At the rear end of an output shaft, this part clamps a ball bearing's inner ring, and through it the rest of the stack on the shaft. It turns with the shaft.

Datum: the ring's outer face. The ring is 20 mm inside and 28.6 at its shoulder; the bearing's fixed outer ring begins at 39. The shaft's end lies 0.7 inside the datum and has a recess 11 H9 across, 3 deep, with an M6 thread behind it. The screw is a countersunk M6 x 20, tightened to 8 N m, about 6.7 kN.

A fixed cover with a 30.8 mm hole surrounds the part, and the housing's rear face is 7 outside the datum. Nothing may stand beyond that face. The shaft can be pulled forward with 1,000 N. Dusty workshop air reaches it. 200 a year.

A plain turned disc does this. 11SMnPb30 cuts quickly and is strong enough; zinc plating keeps rust off the exposed face.

The disc is 30 mm across. That covers the inner ring's whole face, stays clear of the fixed outer ring, and leaves 0.4 mm to the cover all round. The screw's 6.7 kN spreads over about 328 mm² of the ring, or 20 MPa.

It is 6 thick, so it ends 1 mm inside the housing's face. The countersink takes 3.4 of that for the flush head. A pilot, 10.94 across and 2.5 long, backs the metal under the head. It reaches 1.8 mm into the shaft's recess and centres the disc before the screw is tight.

Pilot, clamping face and hole are turned in one chucking, so the face is square to the pilot. The countersink is cut from the other side.

CAD program (OpenSCAD, mm):

```openscad
// End disc. z = 0 is the face that clamps.

$fn = 96;
eps = 0.01;

LEAD = 0.5;  // chamfer on the rim, at the exposed face
BREAK = 0.3;  // broken edges, at the pilot's end and round the clamping face
DISC_D = 30;
DISC_THICKNESS = 6;
DISC_PILOT = 2.5;
DISC_RECESS_D = 11;
DISC_PILOT_D = DISC_RECESS_D - 0.06;
DISC_HOLE_D = 6.6;
SHAFT_SCREW_D = 6;  // the central screw stands at the shaft's rear end, where a key reaches it and it has a disc to clamp
HEAD_RATIO = 2.24;  // head of an ISO 10642 screw, in diameters

// Turned shape through [diameter, z] points, revolved about Z.
module turned(points) {
    rotate_extrude()
        polygon([for (p = points) [p[0] / 2, p[1]]]);
}

// 90 degree countersink with its mouth at z = 0, and a hole down to -depth.
module countersunk_hole(d, head_d, depth) {
    translate([0, 0, -depth - eps])
        cylinder(d = d, h = depth + 2 * eps);
    translate([0, 0, -head_d / 2])
        cylinder(r1 = 0, r2 = head_d / 2 + eps, h = head_d / 2 + eps);
}

difference() {
    turned([
        [0, -DISC_PILOT],
        [DISC_PILOT_D - 2 * BREAK, -DISC_PILOT],
        [DISC_PILOT_D, BREAK - DISC_PILOT],
        [DISC_PILOT_D, 0],
        [DISC_D - 2 * BREAK, 0],
        [DISC_D, BREAK],
        [DISC_D, DISC_THICKNESS - LEAD],
        [DISC_D - 2 * LEAD, DISC_THICKNESS],
        [0, DISC_THICKNESS]
    ]);
    translate([0, 0, DISC_THICKNESS])
        countersunk_hole(DISC_HOLE_D, HEAD_RATIO * SHAFT_SCREW_D, DISC_THICKNESS + DISC_PILOT);
}
```
